This part crowns a UV disinfection tower: it holds the lamps' upper ends and carries the electronics under a cap. Datum: the column's top face and axis; 150 a year.

- Column: 45 mm seat, 20 mm pilot 4.5 mm high, six M6 threads on a 35 mm circle. A 45 x 1.5 mm O-ring lies in a step round the seat, and the head is earthed through the seat.
- Four 25 mm handle spokes leave the column along x and y, axes at -18. The head comes down over them.
- Twelve lamp ends, 18.5 mm in diameter, stand on a 216 mm circle from 15°, tops at -33. They sit in grommets for 24 mm holes and must rise 22 mm for a lamp change.
- The guard's upper hoop, 274 mm inside, closes round the head at -40.
- Cap: 262 mm outside, 258 inside, on a 5 mm sponge ring; four M4 posts on a 216 mm circle at 30, 150, 240 and 300°.
- Circuit board: M3 spacers at x = ±45, y = -13 and -77.
- No water may reach the electronics; wiped with disinfectant.

The head is round and needs accurate seats, and 150 a year hardly repay casting tools, so it is turned from 6061 and then milled. Anodising protects it against disinfectant, but insulates, so the seat on the column is masked to a diameter of 45 mm and stays bare for the earth. The O-ring round it keeps water out of the joint.

A solid outer ring, 49 mm high, holds the lamps. Their pockets are 24 mm wide and 40 mm deep, which lets a lamp rise 30 mm. They are blind, with 9 mm of metal above, so no lamp opening leads to the electronics. The middle is hollowed to a 10 mm floor to save weight, with a 6 mm seat on the column.

Two crossing channels, 27 mm wide and open below, let the head drop over the spokes with 1 mm each side.

The lower rim has a radius of 136.4 mm, 0.6 mm inside the guard's hoop, and steadies it. At the top, a shoulder carries the sponge ring in a groove under a small lip, so it stays put when the cap comes off. M4 and M3 holes from above are blind.

The part in FreeCAD (millimetres):

```python
"""Head body. z = 0 is its lower face; the column's top face, the brief's datum, is at z = 43. Hollow from below, it sits on the column with the spokes in its channels. No lamp pocket opens into the room under the cap."""

import math
import FreeCAD as App
import Part
from FreeCAD import Vector

CLEAR = {3: 3.4, 4: 4.5, 5: 5.5, 6: 6.6}  # ISO 273 medium clearance holes


def polar(radius, angle):
    return radius * math.cos(math.radians(angle)), radius * math.sin(math.radians(angle))


CASTER_H = 128
LEG_H = 49
DECK_T = 5
DECK_Z = CASTER_H + LEG_H
DECK_TOP = DECK_Z + DECK_T
GASKET_T = 5
LAMPS, LAMP_R, LAMP_START = 12, 108, 15
BUSH_HOLE, POCKET_DEPTH, BUSH_LEAD_IN = 24, 40, 0.5  # a lamp can rise 30 in its blind pocket, and is clear of its holder after 21
RING_OUT = 148
COLLAR_H = 5
PILOT_D = 20
CORE_BOLTS = 6
BOLT_R = 17.5
HANDLE_Z = 1146
SPOKE_D = 25
CORE_Z = DECK_TOP + COLLAR_H
CORE_L = 972
CORE_TOP = CORE_Z + CORE_L + COLLAR_H
GUARD_R = 142
HOOP_T = 5  # the hoops are flat wire on edge, thin from the side and stiff against a push
HOOP_R = GUARD_R - HOOP_T / 2
GUARD_SEAT = HOOP_R - HOOP_T / 2 - 0.6  # the top hoop slides on the head's rim, so the guard takes no load from the handle
HEAD_Z, HEAD_R, HEAD_RIM_H = 1121, 131, 9
HEAD_SEAM, HEAD_H, HUB_R, HOLLOW_R, HOLLOW_H = 40, 49, 33, 90, 39
SLOT_W = SPOKE_D + 2  # room for the spokes as welded
CAP_T, SEAL_R = 2, 126  # the cap's sponge ring lies on the head's shoulder, captive in a groove
HEAD_SPIGOT = HEAD_R - CAP_T - 0.3
POST_TAP = 10
CAP_POSTS = [polar(LAMP_R, angle) for angle in (30, 150, 240, 300)]  # uneven, so that the cap's screws fit one way only
BOARD_Y = -45
BOARD_HOLES = (90, 64)
SPACER_TAP = 6
BOARD_POSTS = [(a * BOARD_HOLES[0] / 2, BOARD_Y + b * BOARD_HOLES[1] / 2) for a in (-1, 1) for b in (-1, 1)]


def outline(points):
    """A closed face through (x, z) points with square corners; a third number rounds that corner, or chamfers it if negative."""
    corners = [Vector(p[0], 0, p[1]) for p in points]
    cuts = []
    for i, p in enumerate(points):
        corner = corners[i]
        size = abs(p[2]) if len(p) == 3 else 0
        back = (corners[i - 1] - corner).normalize() * size
        ahead = (corners[(i + 1) % len(corners)] - corner).normalize() * size
        middle = corner + (back + ahead) * (1 - math.sqrt(0.5))
        cuts.append((corner + back, middle, corner + ahead))
    edges = []
    for i, p in enumerate(points):
        start, middle, end = cuts[i]
        edges.append(Part.LineSegment(cuts[i - 1][2], start).toShape())
        if len(p) == 3:
            corner_edge = Part.Arc(start, middle, end) if p[2] > 0 else Part.LineSegment(start, end)
            edges.append(corner_edge.toShape())
    return Part.Face(Part.Wire(edges))


HEAD_SEAT = CORE_TOP - HEAD_Z
HEAD_PROFILE = [(HOLLOW_R, 0, -1), (GUARD_SEAT, 0, -1), (GUARD_SEAT, HEAD_RIM_H, -1), (HEAD_R, HEAD_RIM_H), (HEAD_R, HEAD_SEAM),
                (SEAL_R, HEAD_SEAM), (SEAL_R, HEAD_SEAM + GASKET_T), (HEAD_SPIGOT, HEAD_SEAM + GASKET_T), (HEAD_SPIGOT, HEAD_H, -1),
                (PILOT_D / 2 + 0.05, HEAD_H, -0.5), (PILOT_D / 2 + 0.05, HEAD_SEAT, -0.5), (HUB_R, HEAD_SEAT), (HUB_R, HOLLOW_H, -1),
                (HOLLOW_R, HOLLOW_H, 2)]

head = outline(HEAD_PROFILE).revolve(Vector(0, 0, 0), Vector(0, 0, 1), 360)

# spoke channels, open below and round at the top
spoke_z = HANDLE_Z - HEAD_Z
low_left = Vector(-SLOT_W / 2, -RING_OUT, -spoke_z)
low_right = Vector(SLOT_W / 2, -RING_OUT, -spoke_z)
left = Vector(-SLOT_W / 2, -RING_OUT, spoke_z)
right = Vector(SLOT_W / 2, -RING_OUT, spoke_z)
top = Vector(0, -RING_OUT, spoke_z + SLOT_W / 2)
slot_wire = Part.Wire([
    Part.LineSegment(low_left, low_right).toShape(),
    Part.LineSegment(low_right, right).toShape(),
    Part.Arc(right, top, left).toShape(),
    Part.LineSegment(left, low_left).toShape(),
])
slot = Part.Face(slot_wire).extrude(Vector(0, 2 * RING_OUT, 0))
head = head.cut(slot)
head = head.cut(slot.rotated(Vector(0, 0, 0), Vector(0, 0, 1), 90))

# lamp pockets
lamps = [Vector(*polar(LAMP_R, LAMP_START + i * 360 / LAMPS), 0) for i in range(LAMPS)]
head = head.cut([Part.makeCylinder(BUSH_HOLE / 2, POCKET_DEPTH, p) for p in lamps])
head = head.cut([Part.makeCone(BUSH_HOLE / 2 + BUSH_LEAD_IN, BUSH_HOLE / 2, BUSH_LEAD_IN, p) for p in lamps])

# screw holes, from the top face down
bolts = [polar(BOLT_R, i * 360 / CORE_BOLTS) for i in range(CORE_BOLTS)]
down = Vector(0, 0, -1)
holes = []
for places, radius, depth in ((bolts, CLEAR[6] / 2, HEAD_H), (CAP_POSTS, 2, POST_TAP), (BOARD_POSTS, 1.5, SPACER_TAP)):
    for x, y in places:
        holes.append(Part.makeCylinder(radius, depth, Vector(x, y, HEAD_H), down))
head = head.cut(holes)

result = head.removeSplitter()
Part.show(result)
```
